A fixed stop behind a spring-loaded push button, under the roof of a pool robot. It backs the spring, guides the button and ends its stroke.

- Datum: centre of a boss face under the roof, cored for a 2.9 screw from below; distances toward the button and down, mm
- Button: back face at 31, travel 9 toward the datum
- Spring: 9 outside, 0.8 wire, 29 free length, axis 7.1 down; it should press with at least 4 N at rest
- Two guide tails on the button: 16.7 to each side, 2.4 wide, from 1.7 to 8.7 down
- Stop shoulders below the tails: front at 17 at rest, reaching 13.3 down
- Two ribs of the roof, about 21 to each side, with faces at 5.2, can take a hard push
- Fitted after the button, before the spring
- Pool water, no sun
- 40,000 a year

The stroke sets the main face. The shoulders start at 17 and must stop after 9 mm, so the face stands at 8. That leaves the spring 23 mm at rest. With nine active coils its rate is about 0.7 N/mm, so it presses with 4 N at rest and 11 N when pushed in.

The plate is 46 mm wide and 2.5 mm thick. Its back is then 0.3 mm from the two ribs, and a hard push bends it only that far before the roof takes over. Two forks, 2.7 mm wide and open at the top, slip over the tails from below. A low tapered peg centres the spring.

A foot with two gussets reaches back under the boss. Its screw hole is a slot open to the rear, so the mould opens straight along the button's travel and needs no slide. The forces are small and the part is hidden, so ABS is enough.

CAD program (CadQuery, mm):

```python
"""Spring seat. Screwed under the roof once the button is in; it guides the button's tails in two forks. z is outward, toward the button, and y is up; the centre of the boss face lies at (0, 244.5, 126)"""

import cadquery as cq

WALL = 2.5
DEEP_DRAFT = 0.6
PLAY = 0.3  # running and sliding fits, wide enough to shed sand
CLEAR = {2.9: 3.5, 3.5: 4.1, 4.2: 4.8}
BUTTON_Z = (232, 242.8)
SPRING_Z, SPRING_SEAT_Y = sum(BUTTON_Z) / 2, 134  # in line with the finger
SEAT_SCREW, SEAT_TOP, SEAT_X, TAIL_X, TAIL_W, TAIL_H = (0, 126), 244.5, 23, 16.7, 2.4, 7

screw, face, low, fork = SEAT_SCREW[1], SPRING_SEAT_Y, BUTTON_Z[0] - 2, (TAIL_W + PLAY) / 2
back = face - WALL

plate = (
    cq.Workplane("XY", origin=(0, low, back))
    .box(2 * SEAT_X, SEAT_TOP + 0.1 - low, WALL, centered=(True, False, False))
    .edges("|Z")
    .fillet(1)
)
forks = (
    cq.Workplane("XY", origin=(0, BUTTON_Z[1] - TAIL_H - PLAY / 2 + 10, back))
    .pushPoints([(-TAIL_X, 0), (TAIL_X, 0)])
    .rect(2 * fork, 20)
    .extrude(WALL)
    .edges("|Z")
    .fillet(0.3)
)

# the "back" plane faces -z, so these grow inward from the plate
boss = (
    cq.Workplane("back", origin=(0, SEAT_TOP - 1.01, back))
    .rect(16, 2.18)
    .extrude(back - (screw - 5), taper=DEEP_DRAFT)
)
ribs = (
    cq.Workplane("back", origin=(0, (low + SEAT_TOP - 1) / 2, back))
    .pushPoints([(-7, 0), (7, 0)])
    .rect(1.6, SEAT_TOP - 1 - low)
    .extrude(back - screw, taper=DEEP_DRAFT)
)
slope = (
    cq.Workplane("YZ")
    .polyline([(SEAT_TOP - 2, screw), (low - 2, screw), (low + 1, back)])
    .close()
    .extrude(20, both=True)
)

peg = cq.Workplane("XY", origin=(0, SPRING_Z, face)).circle(3).extrude(2, taper=10)

# screw slot, open at the inner edge of the boss
slot_low, slot_high = screw - 9, screw + CLEAR[2.9] / 2
slot = (
    cq.Workplane("XZ", origin=(0, SEAT_TOP - 3, (slot_low + slot_high) / 2))
    .rect(CLEAR[2.9], slot_high - slot_low)
    .extrude(-4)
    .edges("|Y")
    .fillet(1.7)
)

result = plate.cut(forks).union(boss).union(ribs.cut(slope)).union(peg).cut(slot)
```
